- Closes the back of a latch in a zinc bezel frame and serves as its track. 100,000 a year.
- Datum: bezel's left end, bottom edge, server's face (x, y, z in mm).
- The front surface lies at z = 7.1. On it run a slider's feet (x = 2.8 to 11.7, y = 2.6 to 33.8), a bolt and a rocker pivoting at x = 14.5, y = 10. A spring reaches x = 39 at y = 20.5.
- The bolt's fins hang through to z = 2.7, at y = 17 to 24, moving as far as x = 9.
- Frame boss at x = 15.2, y = 31, cored for an ST2.9 screw from behind.
- Bottom wall, inside at y = 2: slot 4.3 × 1.9 at x = 20; countersunk hole for an M2.5 screw at x = 12.5, z = 12.5.
- A forced thumb presses the upper foot back with 55 N.
- Greased.

A flat track with one upturned ear is a stamping. I use 1.5 mm galvanised steel in a progressive die, with a single bend.

The plate spans x = 2.6 to 41 and y = 5.5 to 35.5, so it backs the slider's feet (the lower one in part), the rocker and the spring. A bay open to the left, 9.8 mm deep from the datum, lets the bolt's fins pass.

Three points hold it. A 3.5 mm toe enters the slot in the bottom wall. A 7 mm ear bends up along that wall and takes the M2.5 screw; the sheet alone is too thin for a good thread, so a drawn collar gives 2.5 mm. The third is a 3.4 mm hole for the rear screw.

That screw sits close to the upper foot. From the middle of the foot to the screw's collar is about 5 mm, so 55 N on an 11 mm width gives some 67 MPa, well within mild steel. Outer corners are rounded by 1.3 mm.

CAD program (CadQuery, mm):

```python
"""Latch cover. The track of slider and bolt, which shuts in the latch"""

from math import cos, radians, sin, tan
import cadquery as cq

WALL = 1.8
REAR = 3
CORE_DRAFT = 1.5
CATCH = 4
SEAT_L = 25
SCREW_HOLE = 3.4
PLAY = 0.2
BOLT_Y = 20.5
NOSE_W = 7
FIN_END = 4
COVER_T, COVER_Z, COVER_X, COVER_Y, COVER_R = 1.5, 7.1, (2.6, 41), (5.5, 35.5), 1.3
EAR_W, EAR_TOP, COLLAR_H, COVER_SCREW = 7, 17, 1, (15.2, 31)
SCREW_X = 12.5
SIDE_SCREW_Z = 12.5
SIDE_SCREW_D = 2.5
TOE_X, TOE_W, TOE_Y = 20, 3.5, 0.5  # the cover's toe, in a slot in the bottom wall, beside the side screw


def lean(height, angle):
    return height * tan(radians(angle))


def about(middle, width):
    return middle - width / 2, middle + width / 2


BEND_Y = WALL + lean(COVER_Z + COVER_R - REAR, CORE_DRAFT) + COVER_T + COVER_R  # where the cover's ear starts to bend


def cover_corners():
    """The cover's outline, with its toe, and a bay for the bolt's fins."""
    (x0, x1), (y0, y1) = COVER_X, COVER_Y
    toe = about(TOE_X, TOE_W)
    bay, (low, high) = FIN_END + CATCH + WALL, about(BOLT_Y, NOSE_W + 4 * PLAY)
    return [(x0, y0), (toe[0], y0), (toe[0], TOE_Y), (toe[1], TOE_Y), (toe[1], y0),
            (x1, y0), (x1, SEAT_L), (toe[1], y1), (x0, y1), (x0, high), (bay, high), (bay, low - WALL), (x0, low - WALL)]


def on_bend(radius, angle):
    """A point (y, z) of the ear's bend, at an angle from where it starts."""
    a = radians(angle)
    return BEND_Y - radius * sin(a), COVER_Z + COVER_R - radius * cos(a)


plate = (
    cq.Workplane("XY", origin=(0, 0, COVER_Z))
    .polyline(cover_corners())
    .close()
    .extrude(-COVER_T)
    .edges("|Z")
    .fillet(COVER_R)
    .faces(">Z")
    .workplane(origin=(*COVER_SCREW, COVER_Z))
    .hole(SCREW_HOLE)
)

# the ear, bent up from the plate and leaning with the wall's draft
bend = 90 + CORE_DRAFT
ear_l = EAR_TOP - COVER_Z - COVER_R
along = (sin(radians(CORE_DRAFT)), cos(radians(CORE_DRAFT)))
ear = (
    cq.Workplane("YZ", origin=(SCREW_X, 0, 0))
    .moveTo(COVER_Y[0], COVER_Z)
    .lineTo(BEND_Y, COVER_Z)
    .threePointArc(on_bend(COVER_R, bend / 2), on_bend(COVER_R, bend))
    .line(ear_l * along[0], ear_l * along[1])
    .line(-COVER_T * along[1], COVER_T * along[0])
    .lineTo(*on_bend(COVER_R + COVER_T, bend))
    .threePointArc(on_bend(COVER_R + COVER_T, bend / 2), (BEND_Y, COVER_Z - COVER_T))
    .lineTo(COVER_Y[0], COVER_Z - COVER_T)
    .close()
    .extrude(EAR_W / 2, both=True)
    .faces(">Z")
    .edges("not |X")
    .fillet(COVER_R)
)

# drawn collar, tapped M2.5
side_screw = cq.Workplane("XZ", origin=(SCREW_X, WALL, SIDE_SCREW_Z))
lean_axis = (0, 0, REAR), (1, 0, REAR)
collar = side_screw.circle((SIDE_SCREW_D + COVER_T) / 2).extrude(-(COVER_T + COLLAR_H)).rotate(*lean_axis, -CORE_DRAFT)
tapping = side_screw.circle(SIDE_SCREW_D / 2).extrude(COVER_T + COLLAR_H, both=True).rotate(*lean_axis, -CORE_DRAFT)

result = plate.union(ear).union(collar).cut(tapping)
```
